We need the end support of a cheap, flat-packed shoe rack with three shelves. It carries one end of every shelf and is also the handle for lifting the full rack, about 85 N an end.

Take heights from the floor and widths from the frame's mid-plane. Each shelf has two 10 mm rails, 142 mm either side, at heights of 111, 290 and 469 mm. Each rail ends in a saddle of 8 mm radius that beds on the frame's inner face. An M5 x 25 screw comes from outside, right through the frame, and needs 9 mm left for the rail. It pulls with up to 1,500 N.

Soft caps with a 15.8 mm bore and a 2.5 mm floor go on the feet. Someone may shove the top with 100 N along the rack. Wet shoes drip on it. Stay within 350 mm of depth and 650 mm of height. We need 60,000 a year.

The saddles and the screw length both ask for a round leg 16 mm across, so I bend one length of 16 mm S235 tube into an inverted U. That gives two legs and a handle without a weld. Both bends have a 50 mm radius, about three diameters, and a mandrel keeps the tube from flattening. The top reaches 550 mm, which leaves 60 mm for a hand above the top rails.

Six 5.8 mm holes go through both walls, and 80 micrometres of powder coat still leaves the M5 screws free. The highest is centred 23 mm below the bend, on straight tube.

The wall is 1 mm because the screws squeeze a hollow leg; how far it dents at 1,500 N has to be tested. The shove puts 50 N on each leg, 73 mm above the top holes. That is 3.7 Nm on about 93 mm3, or 40 MPa. The legs end 2.5 mm above the floor, on the caps.

CAD program (OpenSCAD, mm):

```openscad
// Side frame. An inverted U in the YZ plane; its origin is on the floor, midway between the legs.

$fn = 96;

DEPTH = 300;
HEIGHT = 550;
LEG_D = 16;
LEG_WALL = 1;
BEND_R = 50;  // on the centre line
SCREW_HOLE_D = 5.8;  // ISO 273 coarse clearance for M5, through both walls
LEG_Y = (DEPTH - LEG_D) / 2;
HANDLE_Z = HEIGHT - LEG_D / 2;
SHELVES = 3;
LOWEST_SHELF_Z = 111;
SHELF_PITCH = 179;
SHELF_ZS = [for (k = [0 : SHELVES - 1]) LOWEST_SHELF_Z + k * SHELF_PITCH];
SCREW_HOLES = [for (y = [-LEG_Y, LEG_Y], z = SHELF_ZS) [y, z]];
CAP_FLOOR = 2.5;
TUBE_SIDES = 48;

// Centre line as [y, z, angle of the outward normal]
function bend(y, from, to) = [
    for (a = [from : -360 / $fn : to])
        [y + BEND_R * cos(a), HANDLE_Z - BEND_R + BEND_R * sin(a), a]
];
path = concat(
    [[-LEG_Y, CAP_FLOOR, 180]],
    bend(-(LEG_Y - BEND_R), 180, 90),
    bend(LEG_Y - BEND_R, 90, 0),
    [[LEG_Y, CAP_FLOOR, 0]]
);

// Points of a circle of radius r, square to the centre line at p
function ring(p, r) = [
    for (j = [0 : TUBE_SIDES - 1])
        let (t = j * 360 / TUBE_SIDES)
            [r * sin(t), p[0] + r * cos(t) * cos(p[2]), p[1] + r * cos(t) * sin(p[2])]
];

// The skin runs along the outside of the tube and back through the bore
module frame() {
    last = len(path) - 1;
    rings = concat(
        [for (i = [0 : last]) ring(path[i], LEG_D / 2)],
        [for (i = [0 : last]) ring(path[last - i], LEG_D / 2 - LEG_WALL)]
    );
    count = len(rings);

    polyhedron(
        points = [for (r = rings, p = r) p],
        faces = [
            for (i = [0 : count - 1], j = [0 : TUBE_SIDES - 1], half = [0, 1])
                let (
                    this = i * TUBE_SIDES,
                    next = ((i + 1) % count) * TUBE_SIDES,
                    k = (j + 1) % TUBE_SIDES
                )
                    half == 0
                        ? [this + j, next + j, next + k]
                        : [this + j, next + k, this + k]
        ],
        convexity = 6
    );
}

module screw_holes() {
    for (p = SCREW_HOLES)
        translate([0, p[0], p[1]])
            rotate([0, 90, 0])
                cylinder(d = SCREW_HOLE_D, h = 2 * LEG_D, center = true);
}

difference() {
    frame();
    screw_holes();
}
```
